- Last piece of a pool robot's pump duct: it takes the swirl out of the water behind the impeller and forms the jet.
- Datum: the pump motor's face, z along the shaft.
- Seat: a duct of 68 mm bore with a step at z 50, where it narrows to 66 mm.
- Impeller: ends at z 46, hub 22 mm. Its nut (M6, 10 mm across flats) and shaft end reach z 55.6.
- Behind it an outlet grille crosses the shaft's axis at z 90.3, tilted 30° from square.
- Flow: about 16 m³/h. The water's swirl carries up to 0.25 N m.
- Dealers take it out by hand to clear the impeller, once the grille is off.
- 30,000 a year, in pool water.

To clear the impeller this piece must slide out, so I give it no fastener. It drops into the duct with 0.2 mm of play all round, rests on the step, and the grille holds it in.

Its rear end is cut to the grille's slant, 0.2 mm short of it. A slanted end can't turn against a slanted face, so the same contact takes the 0.25 N m of swirl.

Four straight vanes, 2 mm thick and 16 mm long, stop the swirl. They start 4 mm behind the impeller and join a ring of 22 mm, which continues the impeller's hub and leaves room for the nut. Round them the bore narrows from about 65 to 60 mm and speeds the water up a little; then it runs on as a plain tube.

ABS is enough for these loads. Injection moulding from both ends forms it without slides, since the vanes lie along the axis.

CAD program (FreeCAD, mm):

```python
"""Nozzle. Four vanes take the swirl out, a cone speeds up the jet. The grille holds it in; without the two, the impeller can be cleaned or drawn from outside."""

import math
import FreeCAD as App
import Part
from FreeCAD import Vector

FINE_DRAFT = 0.6  # the vanes
PUMP, PUMP_TILT = (118, 124), 30  # the pump motor's face, and the rise of its axis
OUTLET_Y = 196
IMPELLER_HUB_R = 11
DUCT_R = 34
NOZZLE_R, NOZZLE_Z = 30, (50, 66)


def tan(a):
    return math.tan(math.radians(a))


def box(u0, u1, v0, v1, z):
    """A rectangular wire at height z."""
    corners = [(u0, v0), (u1, v0), (u1, v1), (u0, v1), (u0, v0)]
    return Part.makePolygon([Vector(u, v, z) for u, v in corners])


def turn(profile):
    """A profile (r, z) revolved about the z axis."""
    points = [Vector(r, 0, z) for r, z in profile]
    face = Part.Face(Part.makePolygon(points + points[:1]))
    return face.revolve(Vector(0, 0, 0), Vector(0, 0, 1), 360)


(z0, z1), r, n, hub = NOZZLE_Z, DUCT_R - 0.2, NOZZLE_R, IMPELLER_HUB_R
outside = [(r, z0), (r - 0.06, z0 + 5), (n + 2.7, z1 + 1), (n + 2.1, 120)]
nozzle = turn([*outside, (n + 0.55, 120), (n, z1), (r - 1.7, z0 + 3.5), (r - 1.5, z0)])
core = turn([(hub - 2, z0), (hub - 0.2, z0), (hub, z1), (hub - 2.2, z1)])

# The vanes narrow on the way down and end inside the wall
cone = turn([(0, z0), (r - 0.7, z0), (r - 0.8, z0 + 4.2), (n + 1.2, z1), (0, z1)])
d = (z1 - z0) * tan(FINE_DRAFT)
vane = Part.makeLoft([
    box(hub - 1.5, r + 1, -1, 1, z1),
    box(hub - 1.5 + d, r + 1 - d, -1 + d, 1 - d, z0),
], True, True)
vanes = [vane.rotated(Vector(0, 0, 0), Vector(0, 0, 1), 45 + 90 * k).common(cone) for k in range(4)]
nozzle = nozzle.multiFuse([core, *vanes]).removeSplitter()

# The outlet is cut off flush with the robot's front, which leans by the pump's tilt
beyond = Part.makeBox(200, 200, 100, Vector(-100, -100, OUTLET_Y - PUMP[0]))
beyond.rotate(Vector(0, 0, 0), Vector(1, 0, 0), PUMP_TILT)
nozzle = nozzle.cut(beyond)

result = nozzle
Part.show(result)
```
